- Housing of an oil relay in a transformer's pipe. It holds oil and up to 300 cm³ of gas above the pipe's mouth.
- Datum: pipe axis, midway between the flanges.
- Pipe: faces 185 apart, flanges 140, bore 50, six 12 mm holes on 110, two of them level with the axis.
- Cover: 125 across, joint 113 above the axis, O-ring 93 × 3, four M6 screws on 112 at 45° to the pipe, 4 mm dowel 56 toward the outlet. Its hollow adds 6 mm of height.
- The works hang from the cover inside an 84 mm circle, down to 47 below the axis. Near the middle a swinging part dips to 50.
- Four glasses 53 × 8, two a side, 60 above and 12 below the axis. Gaskets are 1.6 thick when squeezed. Retaining rings, 71 across, lie on planes 61 from the centre, with three M3 screws on 62.
- Drain plug M10 × 1, 8 long.
- 2.5 bar test, oil to 100 °C, outdoors. One person lifts it.
- 2,000 a year; tools without slides.

The pipe and the chamber cross inside, so the hollow needs a sand core. That points to gravity die casting in A356, with the faces, seats and holes machined afterwards.

The chamber's radius is 43 mm, which clears the works and gives 58 cm² of oil surface. From the bore's top to the cover's roof is 94 mm, room for far more than 300 cm³. Walls are 5 mm; at 2.5 bar the hoop stress away from the windows is 0.25 × 43 / 5 = 2.2 MPa.

The rings are 71 across on centres 72 apart, so each side's two window bosses run together like a figure of eight. The glass seats are 55 across and 11.2 deep: 8 of glass and two squeezed gaskets.

Flanges are 14 thick at mid-width, tied to the chamber by 11 mm ribs. The groove under the cover is 2.4 deep and squeezes its O-ring by 20%. The floor is dished 6 mm toward the drain, whose boss leaves 10 mm for the thread.

The part in CadQuery (millimetres):

```python
"""Body."""

from math import cos, radians, sin, sqrt, tan
import cadquery as cq

M3 = (3, 0.5)
M6 = (6, 1)
M10 = (10, 1)
DRAFT = 1.5
SLOPE = tan(radians(DRAFT))
LENGTH, FLANGE_D, FLANGE_T, FLANGE_DRAFT, BORE = 185, 140, 14, 1, 50
BOLT_CIRCLE, BOLT_HOLE = 110, 12
NECK_D, RIB_T, WALL, BLEND, EDGE = 60, 11, 5, 3, 1.5
CHAMBER_R, FLOOR_Z, DISH = 43, -50, 6
TOP_Z, TOP_T, TOP_FOOT, COVER_D, COVER_CIRCLE = 113, 6, 97, 125, 112
RIB = [(40, -38), (82, -52), (82, 66), (68, 67, 8), (57, 108, 7), (40, 108)]
WAIST_R, WEB_W, ROOT = 5, 12, 2  # blend between two window bosses, web over them, small fillets
COVER_SEAL, GROOVE_W, GROOVE_DEEP = (93, 3), 4, 2.4
DRAIN_Z, DRAIN_BOSS = -66, 22
DOWEL_AT = (-COVER_CIRCLE / 2, 0)
DOWEL_D = 4
DOWEL_SEAT = 3.98
DOWEL_DEEP = 6
WINDOW_ZS, WINDOW_Y, WINDOW_BORE = (60, -12), 61, 44
RING_D = 71
RING_CIRCLE = 62
RING_TAP = 8.5
GLASS_T = 8
SEAT_D = 55
GASKET_SET = 1.6
SEAT_DEEP = GLASS_T + 2 * GASKET_SET


def polar(r, angle):
    return r * cos(radians(angle)), r * sin(radians(angle))


BOLTS = [polar(BOLT_CIRCLE / 2, a) for a in range(0, 360, 60)]
COVER_SCREWS = [polar(COVER_CIRCLE / 2, a) for a in (135, 225, 315, 45)]
RING_SCREWS = [polar(RING_CIRCLE / 2, a) for a in (30, 150, 270)]
SIDES = [cq.Plane((0, s * WINDOW_Y, 0), (-s, 0, 0), (0, s, 0)) for s in (1, -1)]
WINDOWS = [cq.Plane((0, s * WINDOW_Y, z), (-s, 0, 0), (0, s, 0)) for z in WINDOW_ZS for s in (1, -1)]


def drill(body, plane, points, d, depth):
    """A flat-ended hole down from each point on the plane."""
    return body.cut(cq.Workplane(plane).pushPoints(points).circle(d / 2).extrude(-depth))


def tap(body, plane, points, thread, depth):
    """A blind tapped hole, drilled two pitches deeper."""
    d, pitch = thread
    body = drill(body, plane, points, d, depth)
    return drill(body, plane, points, d - pitch, depth + 2 * pitch)


def blended(body, added, r):
    """The two joined, with a fillet on the edges where they meet."""
    old = cq.Compound.makeCompound(body.edges().vals() + added.edges().vals())

    def is_new(edge):
        return cq.Vertex.makeVertex(*edge.positionAt(0.5).toTuple()).distance(old) > 0.01

    return body.union(added).edges().filter(is_new).fillet(r)


def outline(*points):
    """A polygon; a point's third number rounds that corner."""
    corners = [p[:2] for p in points]
    sketch = cq.Sketch().polygon(corners + corners[:1])
    for p in points:
        if len(p) == 3:
            corner = cq.selectors.NearestToPointSelector((p[0], p[1], 0))
            sketch = sketch.vertices(corner).fillet(p[2]).reset()
    return sketch


def turned(*points):
    """An outline of (radius, height) revolved about Z."""
    return cq.Workplane("XZ").placeSketch(outline(*points)).revolve(360, (0, 0, 0), (0, 1, 0))


def window_bosses(side):
    """The two bosses of one side, run together like a figure of eight."""
    high, low = WINDOW_ZS
    half, reach = (high - low) / 2, RING_D / 2 + WAIST_R
    x, z = sqrt(reach**2 - half**2), (high + low) / 2

    def eight(depth):
        r, waist = RING_D / 2 + depth * SLOPE, WAIST_R - depth * SLOPE
        tx, tz = x * r / reach, half * r / reach  # from a boss's centre to where the waist begins
        return (
            cq.Workplane(side)
            .workplane(offset=-depth)
            .moveTo(tx, low + tz)
            .threePointArc((x - waist, z), (tx, high - tz))
            .threePointArc((0, high + r), (-tx, high - tz))
            .threePointArc((waist - x, z), (-tx, low + tz))
            .threePointArc((0, low - r), (tx, low + tz))
            .close()
            .val()
        )

    return cq.Workplane(obj=cq.Solid.makeLoft([eight(0), eight(0.6 * WINDOW_Y)], True))


def pipe():
    """Necks and flanges; the flanges' backs have draft toward +Y."""
    end, rim = LENGTH / 2, FLANGE_D / 2 + 1
    back = end - FLANGE_T
    wide, narrow = back + FLANGE_DRAFT, back - FLANGE_DRAFT
    between = (
        cq.Workplane("XY")
        .workplane(offset=-rim)
        .polyline([(-narrow, -rim), (narrow, -rim), (wide, rim), (-wide, rim)])
        .close()
        .extrude(2 * rim)
    )
    flanges = (
        cq.Workplane("XY")
        .cylinder(LENGTH, FLANGE_D / 2)
        .rotate((0, 0, 0), (0, 1, 0), 90)
        .cut(between)
        .faces("%PLANE")
        .edges()
        .fillet(EDGE)
    )
    neck = cq.Workplane("XY").cylinder(LENGTH - FLANGE_T, NECK_D / 2).rotate((0, 0, 0), (0, 1, 0), 90)
    return blended(flanges, neck, BLEND)


def neck_ribs():
    return (
        cq.Workplane("XZ")
        .workplane(offset=-RIB_T / 2)
        .placeSketch(outline(*RIB))
        .extrude(RIB_T)
        .edges("not(|Y or >X or <X)")
        .fillet(RIB_T / 2 - 0.5)
        .mirror("YZ", union=True)
    )


def body_outside():
    r, base = CHAMBER_R + WALL, FLOOR_Z - WALL
    body = turned((0, DRAIN_Z), (DRAIN_BOSS / 2, DRAIN_Z), (DRAIN_BOSS / 2 + 1, base - DISH, BLEND), (r, base, BLEND),
                  (r, TOP_Z), (0, TOP_Z))
    body = blended(body, window_bosses(SIDES[0]).union(window_bosses(SIDES[1])), BLEND)
    body = blended(body, pipe(), BLEND)
    body = blended(body, neck_ribs(), ROOT)
    top = turned((0, TOP_FOOT), (r - 1, TOP_FOOT), (COVER_D / 2, TOP_Z - TOP_T, EDGE), (COVER_D / 2, TOP_Z), (0, TOP_Z))
    body = blended(body, top, EDGE)
    web = (  # webs from the upper windows to the top flange
        cq.Workplane("ZX")
        .center(TOP_FOOT + 4, 0)
        .rect(TOP_Z - TOP_FOOT + 2, WEB_W + 2 * WINDOW_Y * SLOPE)
        .extrude(WINDOW_Y - 1, taper=DRAFT)
    )
    half = cq.Workplane("XY").box(2 * LENGTH, FLANGE_D, 2 * LENGTH, centered=(True, False, True))
    return body.union(web).intersect(half).mirror("XZ", union=True)


def body_room(past=0):
    """What the sand core leaves, flush with each opening or longer there by past."""
    room = turned((0, FLOOR_Z - DISH), (DRAIN_BOSS / 2, FLOOR_Z - DISH), (CHAMBER_R, FLOOR_Z, BLEND),
                  (CHAMBER_R, TOP_Z + past), (0, TOP_Z + past))
    room = room.union(cq.Workplane("XY").cylinder(LENGTH + 2 * past, BORE / 2).rotate((0, 0, 0), (0, 1, 0), 90))
    for face in WINDOWS:
        room = room.union(
            cq.Workplane(face)
            .workplane(offset=-WINDOW_Y / 2)
            .circle(WINDOW_BORE / 2 + (WINDOW_Y / 2 - SEAT_DEEP) * SLOPE)
            .extrude(WINDOW_Y / 2 + past, taper=DRAFT)
        )
    return room


body = body_outside().cut(body_room())
for x in (LENGTH / 2, FLANGE_T + 2 - LENGTH / 2):
    body = drill(body, cq.Plane.named("YZ", (x, 0, 0)), BOLTS, BOLT_HOLE, FLANGE_T + 2)
for face in WINDOWS:
    body = drill(body, face, [(0, 0)], SEAT_D, SEAT_DEEP)
    body = tap(body, face, RING_SCREWS, M3, RING_TAP)

top = cq.Plane.named("XY", (0, 0, TOP_Z))
body = body.cut(
    cq.Workplane(top)
    .circle((sum(COVER_SEAL) + GROOVE_W) / 2)
    .circle((sum(COVER_SEAL) - GROOVE_W) / 2)
    .extrude(-GROOVE_DEEP)
)
body = drill(body, top, COVER_SCREWS, M6[0], TOP_Z - TOP_FOOT)
body = drill(body, top, [DOWEL_AT], DOWEL_SEAT, DOWEL_DEEP)
body = drill(body, top, [DOWEL_AT], DOWEL_D - 0.2, DOWEL_DEEP + 1)
body = drill(body, cq.Plane.named("XY", (0, 0, FLOOR_Z)), [(0, 0)], M10[0], FLOOR_Z - DRAIN_Z)

result = body
```
